An operator turns a knob on the front of a sorter to raise or lower a small camera behind the panel. This part carries the motion through.

Distances run forward from the panel's rear face:

- Panel and plate, with 5.5 holes: 0 to 4.5.
- Box with a reamed 5.00 bore, which is the bearing: 4.5 to 23.
- Knob from 23.5, with a 5 mm bore 7 deep and an M3 set screw.

Behind the panel, 3.5 away, is the camera's carriage, which slides vertically and weighs 30 g. It has a level slot, 8 long, 3.05 wide and 3.5 deep, with its middle 5.3 to the left of the shaft, seen from the front.

- Lift: 6 each way, within 60° of knob each way.
- A spring washer brakes the knob with 0.02 N·m.
- 60 a year.

A pin on a crank turns rotation into lift with one moving part. A throw of 7 gives 6 mm at 59°. A throw of 6 would need 90°, where the crank stands at dead centre.

The carriage's weight makes at most 0.3 N × 7 mm = 2 N·mm, a tenth of what the brake holds.

I turn shaft and disc in one piece from C360 brass, which cuts cleanly and runs well in the aluminium bore. The shaft is 4.96, for 0.04 of play, and 30 long, so 6.5 of it is inside the knob. It stays round, so the knob can be locked at any angle.

The disc is 3 thick in a 3.5 gap. At 20 in diameter it leaves 1.5 of metal outside the pin. The pin is a bought 3 mm dowel in a reamed hole, because a stainless pin wears less in the slot than brass would.

CAD program (build123d, mm):

```python
"""Camera crank. z runs from the panel's rear face toward the knob."""

from itertools import product as combinations
from types import SimpleNamespace as Sizes
from build123d import *

LEAD_IN = 0.4
PRESS = 0.02  # holes for dowels and bushes are reamed this much under size
PANEL = Sizes(front=12, z=236, height=32, flange=18, t=3, play=0.2)
BOX = Sizes(x=(-48, 38), front=-8, z=226, corner=2, shoulder=5, bevel=2, plate_x=-58, ear_z=235, plate_t=1.5, room_x=(-26, 19.5), room_z=(235, 265), wall=2,
            screws=((-31, 260), (8, 230)), knob=(23, 251), button=(-17, 252), lamp=(-22.5, 261), test_hole=(-14, 261), grommet=(9, 2), grommet_hole=12.5, loom_z=255, camera_lead=(-20, 241))
CRANK = Sizes(d=20, t=3, throw=7, shaft=5, play=0.04, pin=(3, 6), pin_out=3.5, knob=(14, 9), knob_bore=7, lock=3.5)  # the knob on the front box raises the camera
DOWN = (0, 0, -1)
CUT = Mode.SUBTRACT
STANDING, HANGING = (Align.CENTER, Align.CENTER, Align.MIN), (Align.CENTER, Align.CENTER, Align.MAX)


def on(out, x, y, z):
    """Places on a face that looks along out; a coordinate may be a tuple, for a pattern."""
    spread = [v if isinstance(v, (tuple, list)) else (v,) for v in (x, y, z)]
    return [Location(Plane(origin=point, z_dir=out)) for point in combinations(*spread)]


def sunk(places, depth):
    return [place * Pos(0, 0, -depth) for place in places]


def rod(places, d, span, mode=Mode.ADD):
    with Locations([place * Pos(0, 0, min(span)) for place in places]):
        Cylinder(d / 2, abs(span[1] - span[0]), align=STANDING, mode=mode)


def turned(outside, inside=None):
    """A body about z from its outside and its bore, each a list of (diameter, z) with z rising."""
    inside = inside or [(0, outside[0][1]), (0, outside[-1][1])]
    with BuildSketch(Plane.XZ) as section:
        Polygon(*[(d / 2, z) for d, z in outside + inside[::-1]], align=None)
    revolve(section.sketch, Axis.Z)


def barrel(d, z0, z1, edge=LEAD_IN):
    """A length of a turned outline, chamfered at both ends; a negative edge opens a bore's mouths."""
    return [(d - 2 * edge, z0), (d, z0 + abs(edge)), (d, z1 - abs(edge)), (d - 2 * edge, z1)]


def drill(places, d, depth, end="through"):
    """Holes that go "through" or end "flat" or "blind", in the drill's point; fits are "reamed" through, blind for a "dowel", or "bored"."""
    rod(places, d, (-depth, 0), CUT)
    if end in ("blind", "dowel"):
        with Locations(sunk(places, depth)):
            Cone(0, d / 2, 0.3 * d, align=HANGING, mode=CUT)


CRANK_PIN = on(DOWN, -CRANK.throw, 0, -CRANK.t)

shaft, end = CRANK.shaft - CRANK.play, PANEL.front + PANEL.t - BOX.front + CRANK.knob_bore
with BuildPart() as crank:
    turned(barrel(CRANK.d, -CRANK.t, 0) + [(shaft, 0)] + barrel(shaft, 0, end)[2:])
    drill(CRANK_PIN, CRANK.pin[0] - PRESS, CRANK.t, "reamed")

result = crank.part
```
